Crumbs and drool fall through the open underside of a treat thrower. We need something that catches them and comes out at the back by fingernail, at no more than 10 N. Datum: pan axis and table top, mm.

- The thrower's opening is 22 wide, from 3 ahead of the axis to 35 behind; its lower edge is at 30.6.
- Floor top at 21.6.
- Cover but don't touch the pan journal: cap radius 15.5, top at 24. A power lead runs forward from it, top at 26.4.
- A crossbar on the floor, rear face 19.9 behind the axis and 25.1 high, is the end stop. Side rails follow it, 14.9 either side, to 38 behind.
- The white rear shell's opening is 35 wide, from 21.3 to 30.6, with a nail notch above. Outside radius there 60.8 falling to 59.6; inner wall at its edges 54.5 behind.

Yearly need: 200,000.

The journal and the crumbs want the same space, so the tray has two levels. A shelf with its underside at 26.9 mm passes 0.5 mm over the power lead and roofs the journal, all but the cap's rim: the cap is 31 mm across and the shelf 29.2 mm, so 0.9 mm stays bare at each side. That misses the need to cover it. The shelf must get a brim 1.4 mm wide at each side, from 7 mm ahead of the axis to 7 mm behind. At 29.2 + 2 × 1.4 = 32 mm it covers the cap even with the drawer 0.3 mm off centre, slides 26.9 − 25.1 = 1.8 mm above the rails and passes the shell's 35 mm opening. The thrower's opening, 22 mm wide, lies 2.2 mm inside the tray's walls at each side, partly over the shelf and partly over the well behind it. Behind the crossbar the floor drops to 23 mm, which gives a well 7.3 mm deep.

I mould it in white ABS, to match the shell it closes. Its 1.4 mm walls are rounded inside for wiping. The step between the levels leans 3°, because the mould halves shut against each other there.

The body is 29.2 mm wide and runs 0.3 mm clear of the rails. The end panel is 34.4 mm wide and follows the shell's outside.

Two spring arms, 1.4 mm thick and about 12 mm long to their barbs, hook 0.5 mm behind the opening's edges. They strain by 1.5 × 1.4 × 0.5/12.2² = 0.7% at each use, which ABS stands. I estimate a pull of 8 N, to be tested.

The model, in FreeCAD:

```python
"""Crumb drawer. Lies under the open toss case and over the pan journal, and takes crumbs and drips out through the rear shell.."""

import FreeCAD as App
import Part
from FreeCAD import Vector
import math

DRAFT = 1
FINE_DRAFT = 0.6  # on faces that fit or run
SHUT_OFF = 3  # lean of an open end, where the mould's halves shut on each other
PLAY = 0.1
SKIRT_R, SKIRT_Z = 62.8, 4.5  # 125 across once the edge is rounded
WAIST_R, WAIST_Z = 43.7, 162
FLOOR_TOP = 21.6
DRAWER_W, DRAWER_WALL, DRAWER_TOP, DRAWER_SHELF, DRAWER_Y, DRAWER_PLAY = 29.2, 1.4, 30.3, 26.9, (-17, 20), 0.3  # its front end and its step
CATCH_Y = (39, 54.4)
CATCH_T = 1.4
CATCH_GAP = 1.2
CATCH_BARB = 0.5


def slope(angle):
    return math.tan(math.radians(angle))


def skin_r(z):
    """The body's outer radius on its cone below the waist."""
    return WAIST_R + (SKIRT_R - WAIST_R) * (z - WAIST_Z) / (SKIRT_Z - WAIST_Z)


DRAWER_PANEL = DRAWER_W / 2 + CATCH_GAP + CATCH_T


def outline(points, z, inset=0):
    """A polygon at height z, its counterclockwise points moved in by the inset."""
    points = [Vector(x, y, z) for x, y in points]
    moved = []
    for i, p in enumerate(points):
        a = (p - points[i - 1]).normalize()
        b = (points[(i + 1) % len(points)] - p).normalize()
        n, m = Vector(-a.y, a.x, 0), Vector(-b.y, b.x, 0)
        moved.append(p + (n + m) * (inset / (1 + n.dot(m))))
    return Part.makePolygon(moved + [moved[0]])


def rectangle(x0, y0, x1, y1, z, radius):
    """A rectangle at height z with its two front corners rounded."""
    up = Vector(0, 0, 1)
    left = Part.makeCircle(radius, Vector(x0 + radius, y0 + radius, z), up, 180, 270)
    right = Part.makeCircle(radius, Vector(x1 - radius, y0 + radius, z), up, 270, 360)
    front = Part.makeLine(Vector(x0 + radius, y0, z), Vector(x1 - radius, y0, z))
    rest = Part.makePolygon([Vector(x1, y0 + radius, z), Vector(x1, y1, z), Vector(x0, y1, z), Vector(x0, y0 + radius, z)])
    return Part.Wire([left, front, right] + rest.Edges)


def prism(points, z0, z1, draft=DRAFT):
    """The polygon at z0, drawn to z1 and narrowing by the draft."""
    return Part.makeLoft([outline(points, z0), outline(points, z1, abs(z1 - z0) * slope(draft))], True, True)


def tray(x0, y0, x1, y1, radius, z0, z1, draft=DRAFT):
    """The rounded rectangle at z0, drawn to z1 and narrowing by the draft."""
    d = abs(z1 - z0) * slope(draft)
    return Part.makeLoft([rectangle(x0, y0, x1, y1, z0, radius),
                          rectangle(x0 + d, y0 + d, x1 - d, y1 - d, z1, radius - d)], True, True)


def under_shelf(grow):
    """The room for the pan journal under the drawer's shelf, or with the drawer's wall grown on it."""
    step, top = DRAWER_Y[1] + PLAY + grow, DRAWER_SHELF + grow
    lean = step - (top - FLOOR_TOP) * slope(SHUT_OFF)
    points = [Vector(-SKIRT_R, y, z) for y, z in ((-SKIRT_R, FLOOR_TOP), (step, FLOOR_TOP), (lean, top), (-SKIRT_R, top))]
    room = Part.Face(Part.makePolygon(points + [points[0]])).extrude(Vector(2 * SKIRT_R, 0, 0))
    edge = [e for e in room.Edges if e.CenterOfMass.distanceToPoint(Vector(0, lean, top)) < 0.01]
    return room.makeFillet(DRAWER_WALL / 2 + grow, edge)


half, front, w = DRAWER_W / 2, DRAWER_Y[0], DRAWER_WALL
blade, barb = DRAWER_PANEL - CATCH_T, DRAWER_PANEL + DRAWER_PLAY + CATCH_BARB
catch = [(half - 0.5, CATCH_Y[0]), (blade, CATCH_Y[0]), (DRAWER_PANEL, CATCH_Y[0] + 2), (DRAWER_PANEL, CATCH_Y[1] - 4), (barb, CATCH_Y[1] - 1.6), (barb, CATCH_Y[1] - 0.8),
         (DRAWER_PANEL, CATCH_Y[1]), (blade, CATCH_Y[1]), (blade, CATCH_Y[0] + 2), (half - 0.5, CATCH_Y[0] + 2)]

room = tray(w - half, front + w, half - w, SKIRT_R, 1, DRAWER_TOP, FLOOR_TOP + w)
rear_r, depth = skin_r(DRAWER_TOP) - 1.6, DRAWER_TOP - FLOOR_TOP
room = room.common(Part.makeCone(rear_r - depth * slope(DRAFT), rear_r, depth, Vector(0, 0, FLOOR_TOP)))
room = room.cut(under_shelf(w)).removeSplitter()

# the sharp edges below the rim, without the seams of the rounded step
edges = []
for e in room.Edges:
    c = e.CenterOfMass
    seam = abs(c.x) < 0.01 and c.y > 0 and c.z > FLOOR_TOP + w + 0.01
    if c.z < DRAWER_SHELF + w + 0.01 and not seam:
        edges.append(e)
room = room.makeFillet(w / 2, edges)

drawer = tray(-half, front, half, SKIRT_R, 2, FLOOR_TOP, DRAWER_TOP, FINE_DRAFT)
panel_y = CATCH_Y[1] + CATCH_GAP
panel = prism([(-DRAWER_PANEL, panel_y), (DRAWER_PANEL, panel_y), (DRAWER_PANEL, SKIRT_R), (-DRAWER_PANEL, SKIRT_R)], FLOOR_TOP, DRAWER_TOP, FINE_DRAFT)
right_catch = prism(catch, FLOOR_TOP, FLOOR_TOP + 5, FINE_DRAFT)
left_catch = right_catch.mirror(Vector(0, 0, 0), Vector(1, 0, 0))
drawer = drawer.multiFuse([panel, right_catch, left_catch]).removeSplitter()
drawer = drawer.common(Part.makeCone(skin_r(0), WAIST_R, WAIST_Z))
drawer = drawer.cut(under_shelf(0))
drawer = drawer.cut(room)

result = drawer.removeSplitter()
Part.show(result)
```
